At the elbow end of a robot's upper arm there is a round opening through which the joint screws are reached. Please design its lid. From the joint axis: the opening is 100 mm across, the machined rim round it is 123 mm across, and four M4 threads, 9 mm deep, lie on a 112 mm circle at 45° to the arm.

The arm's cable harness, 20 mm thick, leaves through the lid exactly on the axis. It turns in a split plastic bush with an M32 × 1.5 thread 10 mm long, held by a 5 mm split nut. The harness is laid with its plugs on, the largest 19 × 12 mm, before the bush is closed round it. Expect coolant splashes, and a harness that tugs and twists as the elbow moves. We build 200 arms a year, one lid each.

A flat disc does this job. I make it 122 mm across, just inside the rim, from 4 mm mild steel. With the 5 mm nut that uses 9 of the bush's 10 mm of thread, and the sheet is stiff enough to hold the bush against the harness's pull.

The central hole is 32.3 mm, a clearance for the M32 bush, and the 19 × 12 mm plug passes it easily: its diagonal is 22.5 mm. Four 4.5 mm holes take the M4 screws. Between them and the opening 3.75 mm of land remains, which a bead of liquid gasket seals.

The outline and all holes come from one laser cut. Tumbling takes off the sharp edges and powder coating keeps off rust.

CAD program (build123d, mm):

```python
"""Arm lid."""

import math
from typing import NamedTuple
from build123d import *

CUT = Mode.SUBTRACT
DRILL_POINT = 140
WAYS = {"+X": (1, 0, 0), "-X": (-1, 0, 0), "+Y": (0, 1, 0), "-Y": (0, -1, 0), "+Z": (0, 0, 1), "-Z": (0, 0, -1)}


def facing(way, x=0, y=0, z=0):
    """The plane through a point that looks along an axis."""
    return Plane((x, y, z), x_dir=(0, 1, 0) if "X" in way else (1, 0, 0), z_dir=WAYS[way])


def polar(r, angle):
    return (r * math.cos(math.radians(angle)), r * math.sin(math.radians(angle)))


def ring(count, pcd, start=0):
    return [polar(pcd / 2, start + k * 360 / count) for k in range(count)]


class Holes(NamedTuple):
    """A hole pattern. The face looks out of the metal; kind is drill, flat (counterbore), tap or ream; mouth is the depth of its countersink."""
    face: Plane
    spots: list
    d: float
    depth: float
    kind: str = "drill"
    fine: float = 0
    point: float = DRILL_POINT
    mouth: float = 0

    @property
    def pitch(self):
        return self.fine or PITCH[self.d]

    @property
    def pilot(self):
        """Diameter and depth of the drill that goes first."""
        if self.kind == "tap":
            return round(self.d - self.pitch + 0.01, 1), self.depth + 3 * self.pitch
        return (self.d - 0.2, self.depth + 1) if self.kind == "ream" else (self.d, self.depth)

    def places(self, lift=0):
        return [self.face.location * Pos(x, y, lift) for x, y in self.spots]


class Cycloid(NamedTuple):
    """A cycloidal reducer; heights run from the seat of its case toward its output face."""
    pilot_d: float
    pilot_l: float
    flange_d: float
    flange_t: float
    body_d: float
    out_d: float
    length: float
    case_spots: list
    case_screw: int
    out_pcd: float
    out_screw: int
    bore: float

    @property
    def out_spots(self):
        return [polar(self.out_pcd / 2, group + step) for group in (0, 120, 240) for step in (-27, 0, 27)]

    @property
    def dowel(self):
        return [(-self.out_pcd / 2, 0)]


PITCH = {3: 0.5, 4: 0.7, 5: 0.8, 6: 1.0, 8: 1.25, 10: 1.5, 12: 1.75}
CLEAR = {3: 3.4, 4: 4.5, 5: 5.5, 6: 6.6, 8: 9, 10: 11, 12: 13.5}
ARM_L = 600
RV60N = Cycloid(160, 11, 183, 18, 159, 140, 52, ring(16, 171, 11.25), 6, 100, 12, 34)  # J2
RV25N = Cycloid(113, 11, 133, 16, 112, 94, 48, ring(16, 123, 11.25), 5, 70, 8, 34)  # J3
GLAND_THREAD = 32
J2_SEAT_Y = 26
ARM_FACE = 216
ARM_MOUTHS = (124, 100)
J3_SEAT_Y = 44
ROOT_Z, HEAD_Z = J2_SEAT_Y + RV60N.length, J3_SEAT_Y + RV25N.length  # where the reducers' outputs bear
ARM_ENDS = ((0, ROOT_Z, RV60N), (ARM_L, HEAD_Z, RV25N))
LID_T, LID_DS = 4, [mouth + 22 for mouth in ARM_MOUTHS]  # at the root and at the head
LID_TAPS = [Holes(facing("+Z", x, 0, ARM_FACE), ring(4, d - 10, 45), 4, 9, "tap") for (x, _, _), d in zip(ARM_ENDS, LID_DS)]


def plain_holes(spots, screw):
    with Locations(spots):
        Circle(CLEAR[screw] / 2, mode=CUT)


def arm_lid_blank(end):
    with BuildSketch() as blank:
        Circle(LID_DS[end] / 2)
        Circle(GLAND_THREAD / 2 + 0.15, mode=CUT)
        plain_holes(LID_TAPS[end].spots, 4)
    return blank.sketch


with BuildPart() as lid:
    extrude(arm_lid_blank(1), LID_T)

result = lid.part
```
